- Two of these sit face to face on a small bush and guide the end loops of two nested springs.
- Datum: the plane midway between the pair, on the bush's axis.
- Bush: a bought wrapped one, 5.5 mm outside, ends at ±5 mm (length ±0.25 mm), turning on a 4 mm pin.
- Inner spring's loop: 1.8 mm wire, lying directly on the bush at the datum.
- Outer spring's loop: 2.4 mm wire, centreline 5.85 mm from the axis. It must stay centred over the first loop without pressing on it, and pulls up to 176 N.
- Fixed side faces at ±6.3 mm. The inner spring's coils begin 7.3 mm from the axis.
- Loops rock on every stroke. 3,200 a year.

The outer loop needs a seat that centres it and keeps it off the inner one. Each collar has a flank at 30° to its face, so the pair forms a 60° groove. The 2.4 mm wire wedges there and stays 0.1 mm clear of the inner loop. The faces stand 0.95 mm from the datum, a 1.9 mm slot for the 1.8 mm wire.

At 176 N the wedge pushes each collar outward with about 150 N. A 5.47 mm seat pressed onto the 5.5 mm bush resists that. Pressing down to a floor at the bush's end would set the slot's width too coarsely: a bush 0.25 mm too long would put each collar 0.125 mm out, and the outer loop would sink 0.125 / tan 30° = 0.22 mm, through its 0.1 mm of clearance and onto the inner loop. So the seat's floor lies 5.2 mm from the datum, 0.075 mm beyond the end of the longest bush, and the pair is pressed to 12.2 mm over the outer faces. Each collar's length then counts too: with 5.15 ±0.02 mm from slot face to outer face, and the pair pressed to ±0.04 mm, each flank is at most 0.04 mm out and the outer loop sinks 0.04 / tan 30° = 0.07 mm of its 0.1 mm. If the press ever slips, the outer face at 6.1 mm has only 0.2 mm to go before the side face stops it. That keeps the collar on the bush, but not the loops apart: once both collars have slipped 0.06 mm, the outer loop rests on the inner one.

The 12 mm outside leaves 1.3 mm to the coils, and the 4.3 mm bore clears the pin. I turn it from 303 stainless, flank and seat in one chucking.

The part in CadQuery (millimetres):

```python
"""Loop collar. The floor of its seat stays clear of the bush's end; the pair is pressed to 12.2 mm over the outer faces."""

import math
import cadquery as cq

PIN_TIGHT = 0.03
END_PLAY = 0.2
ROCKER_Z = 6.3
MAIN_COIL, INNER_COIL = (2.4, 24, 19.5, 30), (1.8, 18.4, 23.5, 15)  # wire, outside, coils and initial tension
LOOP_BUSH, LOOP_COLLAR_D, LOOP_FLANK, LOOP_PLAY = (4, 5.5, 10), 12, 30, 0.1  # the inner loop lies on the bush, the main loop over it on the flanks of two collars


def lean(angle, height):
    return height * math.tan(math.radians(angle))


INNER_LOOP_R = (LOOP_BUSH[1] + INNER_COIL[0]) / 2
MAIN_LOOP_R = INNER_LOOP_R + (INNER_COIL[0] + MAIN_COIL[0]) / 2 + LOOP_PLAY
COLLAR_GAP = (INNER_COIL[0] + LOOP_PLAY) / 2
FLANK_FOOT = MAIN_LOOP_R - (MAIN_COIL[0] / 2 / math.cos(math.radians(LOOP_FLANK)) - COLLAR_GAP) / lean(LOOP_FLANK, 1)
LOOP_COLLAR = [(FLANK_FOOT, COLLAR_GAP), (LOOP_COLLAR_D / 2, COLLAR_GAP + lean(LOOP_FLANK, LOOP_COLLAR_D / 2 - FLANK_FOOT)),
               (LOOP_COLLAR_D / 2, ROCKER_Z - END_PLAY - 1), (LOOP_COLLAR_D / 2 - 1, ROCKER_Z - END_PLAY)]
COLLAR_BORE, COLLAR_SEAT_R = LOOP_BUSH[0] + 0.3, (LOOP_BUSH[1] - PIN_TIGHT) / 2
COLLAR_FLOOR = LOOP_BUSH[2] / 2 + 0.2  # beyond the end of the longest bush
COLLAR_SEAT = [(COLLAR_SEAT_R + 0.3, COLLAR_GAP), (COLLAR_SEAT_R, COLLAR_GAP + 0.3), (COLLAR_SEAT_R, COLLAR_FLOOR), (COLLAR_BORE / 2, COLLAR_FLOOR)]

collar = (
    cq.Workplane("XZ")
    .polyline([*LOOP_COLLAR, (COLLAR_BORE / 2, ROCKER_Z - END_PLAY), *reversed(COLLAR_SEAT)])
    .close()
    .revolve(360, (0, 0, 0), (0, 1, 0))
)

result = collar
```
